- Front skin of a humanoid robot's chest: it guards boards and wires, lets the computer breathe, and gives the robot its face to the customer. 50 a year; no money for a mould.
- Datum: waist centre; y backward, z up.
- Fixing points: M3 threads in the frame's front edges at x = ±77, y = -52, z = 197 and 280.
- Depth camera: 90 x 25, front at y = -80, centred on z = 281; it needs a clear view.
- Shoulders: round cases 76 across leave sideways at z = 291, y = 0. Links turn beyond x = ±171.
- Waist cranks and rods work at both sides up to z = 95 and forward to y = -66.
- A back cover meets it at y = 0. A separate collar fills the top middle, half width 60 at z = 309 to 86 at z = 427.
- Plugs and wires reach y = -72.
- Only knocks load it, in dry rooms.

With 50 a year and no mould, I print it in nylon powder, which also frees me from draft and lets the bosses stand deep inside. It's then smoothed and painted, black on the inside so that the openings look dark.

The wall is 2.5 mm, on a crowned front that reaches y = -100 and leaves room for the plugs. A raised border 11 wide and two pairs of ribs, 3.5 high, stiffen the large faces. At the shoulders it's 169 to each side, 2 mm inside the turning links.

Four bosses, 11 across, reach back to the frame, with 4 mm under each screw head, so the heads lie deep and out of sight. Six vents on each side let air in. A scoop leads up to an 88 x 12 slot for the camera. The sides are cut away for the 76 mm shoulder cases and for the waist cranks. Seams to the back cover and the collar are 0.4, enough for paint.

Two sizes follow from what lies behind the skin. The scoop's roof runs forward to y = -100, and at z = 288 it would cut the camera's view off 19° above its axis, while stereo cameras of this size commonly see about 29° up. So the scoop's top is at z = 296, which opens 37°. And a waist opening that ended at y = -66 would let the rod ends pass its lower lip with only 0.3 mm, no more than the print's own tolerance. So it reaches forward to y = -68, which leaves 2 mm.

The model, in build123d:

```python
"""Chest cover."""

import math
from dataclasses import dataclass, replace
from functools import cache
from build123d import *

WAIST_Z = 1124
SHOULDER_Z = 1415
PITCH = {2.5: 0.45, 3: 0.5, 4: 0.7, 5: 0.8, 6: 1.0, 8: 1.25}
CLEARANCE = {2.5: 2.9, 3: 3.4, 4: 4.5, 5: 5.5, 6: 6.6}
COUNTERBORE = {2.5: 4.9, 3: 6.1, 4: 7.5, 5: 9.2, 6: 10.6}
SUNK_HEAD = 2.24
X, Y, Z = Vector(1, 0, 0), Vector(0, 1, 0), Vector(0, 0, 1)
HERE = Location()
CUT = Mode.SUBTRACT


def frame(origin, z, x=None):
    """A place whose z axis, and x axis if given, point as stated."""
    return Location(Plane(origin, x_dir=x, z_dir=z))


def disc(diameter, u=0, v=0):
    return Face(Wire.make_circle(diameter / 2, Plane((u, v, 0))))


def outline(corners):
    """A face inside the corners (u, v) or (u, v, radius)."""
    points, edges, ends = [Vector(c[0], c[1]) for c in corners], [], []
    for k, (corner, here) in enumerate(zip(corners, points)):
        if len(corner) < 3 or not corner[2]:
            ends.append((here, None, here))
            continue
        back, ahead = (points[k - 1] - here).normalized(), (points[(k + 1) % len(points)] - here).normalized()
        half = math.acos(back.dot(ahead)) / 2
        reach, rise = corner[2] / math.tan(half), corner[2] / math.sin(half) - corner[2]
        ends.append((here + back * reach, here + (back + ahead).normalized() * rise, here + ahead * reach))
    for k, (start, middle, end) in enumerate(ends):
        if (ends[k - 1][2] - start).length > 1e-6:
            edges.append(Edge.make_line(ends[k - 1][2], start))
        if middle is not None:
            edges.append(Edge.make_three_point_arc(start, middle, end))
    face = Face(Wire(edges))
    return face if face.normal_at().Z > 0 else -face


def both_sides(half):
    """The corners of a symmetric outline, from those of its +u half."""
    return [*half, *((-c[0], *c[1:]) for c in reversed(half) if c[0])]


def rectangle(u0, u1, v0, v1, radius=0):
    return outline([(u0, v0, radius), (u1, v0, radius), (u1, v1, radius), (u0, v1, radius)])


def along_z(sketch, z0, z1, mode=Mode.ADD, at=HERE):
    """Extrudes a sketch in (x, y)."""
    return extrude(at * Pos(0, 0, z0) * sketch, z1 - z0, dir=at.z_axis.direction, mode=mode)


def along_x(sketch, x0, x1, mode=Mode.ADD, at=HERE):
    """Extrudes a sketch in (y, z)."""
    return along_z(sketch, x0, x1, mode, at * Location(Plane.YZ))


def along_y(sketch, y0, y1, mode=Mode.ADD, at=HERE):
    """Extrudes a sketch in (x, z)."""
    return along_z(sketch, -y1, -y0, mode, at * Location(Plane.XZ))


def turned(profile, mode=Mode.ADD, at=HERE):
    """Revolves the corners (diameter, z) or (diameter, z, chamfer) about z."""
    points, corners = [Vector(c[0] / 2, c[1]) for c in profile], []
    for k, (corner, here) in enumerate(zip(profile, points)):
        neighbours = (points[k - 1], points[(k + 1) % len(points)])
        corners += [here + (p - here).normalized() * corner[2] for p in neighbours] if len(corner) > 2 else [here]
    return revolve(at * (Plane.XZ * outline([(p.X, p.Y) for p in corners])), at.z_axis, mode=mode)


def pegs(places, diameter, z0, z1, mode=Mode.ADD):
    """A cylinder along the z axis of each place."""
    with Locations(*(place * Pos(0, 0, (z0 + z1) / 2) for place in places)):
        Cylinder(diameter / 2, abs(z1 - z0), mode=mode)


def holes(places, diameter, z0, z1):
    pegs(places, diameter, z0, z1, CUT)


@dataclass(frozen=True)
class Bolting:
    """A set of like screws. Each seat lies on the face of the tapped piece, with z toward the head; grip is what the screw clamps."""

    seats: list
    d: float
    length: float
    grip: float
    head: str = "Cap"

    def at(self, place):
        return replace(self, seats=[place * seat for seat in self.seats])

    def tap(self, depth=None):
        holes(self.seats, self.d, 0, -(depth or math.ceil(2 * (self.length - self.grip + 3.5 * PITCH[self.d])) / 2))

    def clear(self, sunk=0, start=0):
        """Clearance holes, and room for the head over a height of sunk."""
        holes(self.seats, CLEARANCE[self.d], start, self.grip)
        if self.head == "Countersunk":
            wide = self.d * SUNK_HEAD
            for seat in self.seats:
                turned([(0, self.grip - wide / 2), (wide + 1, self.grip + 0.5), (0, self.grip + 0.5)], CUT, seat)
        elif sunk:
            holes(self.seats, COUNTERBORE[self.d], self.grip, self.grip + sunk)

    def threads(self):
        """The tapped holes, as a bought piece lists them."""
        depth = self.length - self.grip + 2 * PITCH[self.d]
        return [{"male": False, "d": self.d, "pitch": PITCH[self.d], "from": s.position, "to": (s * Pos(0, 0, -depth)).position} for s in self.seats]


def facing(way, points):
    return [frame(point, way) for point in points]


def inset(corners, wall):
    """The corners of an anticlockwise outline, moved inward by a wall."""
    points, moved = [Vector(c[0], c[1]) for c in corners], []
    for k, (corner, here) in enumerate(zip(corners, points)):
        a, b = Z.cross((here - points[k - 1]).normalized()), Z.cross((points[(k + 1) % len(points)] - here).normalized())
        point = here + (a + b) * (wall / (1 + a.dot(b)))
        moved.append((point.X, point.Y, max(corner[2] - math.copysign(1, a.cross(b).Z) * wall, 1) if len(corner) > 2 else 0))
    return moved


def lofted(sections, ruled=False):
    """A solid through (plane, corners) sections."""
    return Solid.make_loft([(plane * outline(corners)).outer_wire() for plane, corners in sections], ruled)


BARREL_D = 78
SIDE_X = (73, 81)
FRAME_Y = 52
SIDE_MIDDLE, SHOULDER_RISE = sum(SIDE_X) / 2, SHOULDER_Z - WAIST_Z
COVER_WALL, SEAM, RIB_HEIGHT = 2.5, 0.4, 3.5
CHEST_ROWS = [
    (-100, [(30, 150, 8), (38, 185, 60), (50, 215, 60), (56, 240, 30), (56, 286, 8), (36, 292, 20)]),
    (-95, [(52, 108, 10), (72, 172, 60), (96, 216, 60), (108, 246, 30), (108, 312, 10), (58, 324, 30)]),
    (-85, [(64, 88, 12), (104, 168, 60), (130, 208, 50), (139, 236, 30), (139, 331, 10), (72, 346, 40)]),
    (-76, [(68, 80, 12), (122, 167, 60), (147, 204, 40), (153, 228, 30), (153, 340, 10), (77, 357, 40)]),
    (-70, [(76, 64, 14), (131, 166, 60), (156, 202, 40), (162, 224, 30), (162, 346, 12), (79, 368, 40)]),
    (-52, [(85, 52, 16), (141, 165, 60), (164, 200, 40), (169, 221, 30), (169, 353, 14), (80, 381, 40)]),
    (0, [(85, 52, 16), (141, 165, 60), (164, 200, 40), (169, 221, 30), (169, 356, 14), (80, 385, 40)]),
    (56, [(85, 52, 16), (141, 165, 60), (164, 200, 40), (169, 221, 30), (169, 353, 14), (80, 381, 40)]),
    (78, [(76, 74, 14), (122, 166, 60), (142, 202, 40), (148, 224, 30), (148, 344, 12), (76, 368, 40)]),
    (90, [(72, 104, 12), (96, 168, 60), (112, 204, 40), (116, 228, 30), (116, 332, 10), (70, 348, 40)]),
]
BIB = [(60, 309, 22), (77, 346, 30), (86, 427)]
VENTS = [
    [(132, 257), (151, 246), (151, 270)], [(122, 228), (149, 241), (123, 256)], [(98, 194), (117, 222), (118, 249), (108, 232)],
    [(121, 182), (150, 197), (152, 215), (135, 204)], [(124, 163), (134, 168), (147, 191), (122, 178)], [(97, 120), (123, 156), (115, 170)],
]
RIBS = [
    [(76, 124), (107, 192, 90), (126, 219, 40), (152, 232), (152, 237), (123, 223, 44), (103, 195, 94), (73, 126)],
    [(70, 86), (112, 178, 90), (131, 207, 40), (153, 219), (153, 224), (128, 211, 44), (108, 181, 94), (66, 88)],
]
SCOOP, CAMERA_SLOT = [(41, 203, 10), (60, 266, 12), (51, 296, 8)], (44, 275, 287)  # the scoop's roof leaves the camera 37 degrees above its axis
RIM, RIM_HEIGHT = 11, 2  # the raised border round the breast plate
COVER_SEATS = [(s * SIDE_MIDDLE, -FRAME_Y, z) for s in (-1, 1) for z in (197, 280)]
COVER_BOLTS = Bolting(facing(-Y, COVER_SEATS), 3, 10, 4)


@cache
def chest_body(wall=0):
    """A crowned breast plate inside a bevelled rim."""
    sections = [(Plane.XZ.offset(-y + wall * ((y > 0) - (y < 0))), inset(both_sides(half), wall if k > 3 else wall / 2)) for k, (y, half) in enumerate(CHEST_ROWS)]
    return lofted(sections[:4]).fuse(lofted(sections[3:], ruled=True))


def collar_region(grow):
    return extrude(Plane.XZ.offset(120) * outline(inset(both_sides(BIB), -grow)), 170 + grow, dir=Y, mode=Mode.PRIVATE)


def cover_openings():
    along_x(disc(BARREL_D + 2, 0, SHOULDER_RISE), -200, 200, CUT)
    along_x(outline([(-68, 30), (56, 30), (56, 100, 20), (20, 126, 20), (-40, 126, 20), (-68, 96, 20)]), -200, 200, CUT)  # the waist's cranks and rods work here


def cover_bosses(bolts, start=0):
    return [Solid.make_cylinder(5.5, 60, Plane(seat).offset(start)) for seat in bolts.seats]


front = CHEST_ROWS[0][0]
ramp = lambda wall: extrude(Plane.YZ.offset(-70) * outline([(front - 9, 190), (front - 1 + wall, 190), (front + 15 + wall, 274), (front + 15 + wall, 300), (front - 9, 300)]), 140, dir=X, mode=Mode.PRIVATE)
scoop = lambda wall: ramp(wall) & extrude(Plane.XZ * outline(inset(both_sides(SCOOP), -wall)), 120, dir=-Y, mode=Mode.PRIVATE)
with BuildPart() as cover:
    add(chest_body())
    raised = Pos(0, -RIB_HEIGHT, 0) * chest_body()
    for s in (1, -1):
        for rib in RIBS:
            add(raised & along_y(outline([(s * c[0], *c[1:]) for c in rib]), -110, -60, Mode.PRIVATE))
    border = both_sides(CHEST_ROWS[4][1])
    add((Pos(0, -RIM_HEIGHT, 0) * chest_body()) & along_y(outline(inset(border, 1)) - outline(inset(border, 1 + RIM)), -110, -60, Mode.PRIVATE))
    add(scoop(0), mode=CUT)
    add(chest_body(COVER_WALL).cut(scoop(COVER_WALL), *cover_bosses(COVER_BOLTS)), mode=CUT)
    along_y(rectangle(-200, 200, 0, 450), -SEAM / 2, 120, CUT)
    add(collar_region(SEAM), mode=CUT)
    cover_openings()
    along_y(Sketch([outline([(s * x, z, 0.8) for x, z in vent]) for vent in VENTS for s in (1, -1)]), -110, -55, CUT)
    along_y(rectangle(-CAMERA_SLOT[0], *CAMERA_SLOT, 5), -110, -60, CUT)
    COVER_BOLTS.clear(sunk=60)

result = cover.part
```
